A sanding pad screws into this piece, which turns freely in an orbiting 12 x 28 x 12 mm double-row bearing. The pad's washer seats at z = 0. The pad has a 5/16-24 UNF stud that reaches 10 mm above the washer, and it is changed with a 17 mm wrench, 3 mm thick. The bearing sits from z = 6.5 to 18.5 in a pocket whose rim is at z = 3.2 and whose roof is at z = 19.9 over the spindle's circlip and at z = 21.3 over its tip, in a 13 mm recess; a circlip that holds the bearing in the pocket leaves a 19.8 mm opening below it. The orbit makes the pad pull sideways with 330 N, 12 mm below the bearing's lower face; sanding adds 67 N upward at the pad's rim, 62.5 mm out, and 30 N of drag 18 mm below that face. Sanding dust is everywhere. The shop builds 600 a year.

The wrench decides the lower end: a 20 mm nose, 3 mm high, with two flats 17 mm apart, ends 0.2 mm below the pocket's rim. A 15 mm neck above it passes through the pocket's circlip and gives the bearing's inner ring a shoulder at z = 6.5.

The seat is 12.01 mm for a tight fit. A circlip in an 11.5 mm groove holds the bearing from above, and the tip ends at 20.9 mm, 0.4 mm under the roof.

The thread runs 12 mm deep, up inside the bearing seat. That keeps the pad close to the bearing but leaves only 2 mm of wall. At worst it bends with 330 x 12 + 67 x 62.5 + 30 x 18 = 8,700 N mm; a tube of 12 by 7.94 mm has a section modulus of 137 mm³, so the stress is about 63 MPa. That is low for 42CrMo4.

The piece is turned and tapped, the flats are milled, and the seat is ground.

The model, in build123d:

```python
"""Spindle."""

from build123d import *

BREAK = 0.4  # cut on the edge of the tip and on the lower edge of the nose
SPINDLE_BEARING = (12, 28, 12, 16.6)
SEAT_FIT = 0.01
CLIP_T = 1
CLIP_SLOT = 1.1
CLIP_EDGE = 1.4
SPINDLE_CLIP_D = 11.5
NOSE_D, NOSE_H, NOSE_FLATS, SPINDLE_NECK_D, SPINDLE_NECK_H = 20, 3, 17, 15, 3.5
STUD_D = 7.94
SPINDLE_THREAD = 12
STUD_CORE = 6.9
SPINDLE_DRILL = 15
PAD_WASHER_T = 1
PAD_H = 10.5
Z_SPINDLE = PAD_H + PAD_WASHER_T
Z_SPINDLE_BEARING = Z_SPINDLE + NOSE_H + SPINDLE_NECK_H
Z_SPINDLE_CLIP = Z_SPINDLE_BEARING + SPINDLE_BEARING[2]
SPINDLE_SEAT = NOSE_H + SPINDLE_NECK_H
SPINDLE_GROOVE = Z_SPINDLE_CLIP + CLIP_T - CLIP_SLOT - Z_SPINDLE
SPINDLE_END = SPINDLE_GROOVE + CLIP_SLOT + CLIP_EDGE
UP = (Align.CENTER, Align.CENTER, Align.MIN)


def half_section(points):
    """A closed section beside the z axis, to be revolved."""
    with BuildSketch(Plane.XZ) as section:
        Polygon(*points, align=None)
    return section.sketch


def rims(part, radius, z):
    """The circular edges of that radius at that height."""
    return [e for e in part.edges().filter_by(GeomType.CIRCLE) if abs(e.radius - radius) < 1e-4 and abs(e.arc_center.Z - z) < 1e-4]


seat = (SPINDLE_BEARING[0] + SEAT_FIT) / 2
with BuildPart() as spindle:
    revolve(half_section([(0, 0), (NOSE_D / 2, 0), (NOSE_D / 2, NOSE_H), (SPINDLE_NECK_D / 2, NOSE_H), (SPINDLE_NECK_D / 2, SPINDLE_SEAT),
                          (seat, SPINDLE_SEAT), (seat, SPINDLE_GROOVE), (SPINDLE_CLIP_D / 2, SPINDLE_GROOVE),
                          (SPINDLE_CLIP_D / 2, SPINDLE_GROOVE + CLIP_SLOT), (seat, SPINDLE_GROOVE + CLIP_SLOT), (seat, SPINDLE_END), (0, SPINDLE_END)]), Axis.Z)
    chamfer(rims(spindle, seat, SPINDLE_END) + rims(spindle, NOSE_D / 2, 0), BREAK)
    Box(2 * NOSE_D, NOSE_FLATS, SPINDLE_END, align=UP, mode=Mode.INTERSECT)  # flats for the pad wrench
    Hole(STUD_D / 2, SPINDLE_THREAD)
    Hole(STUD_CORE / 2, SPINDLE_DRILL)

result = spindle.part
```
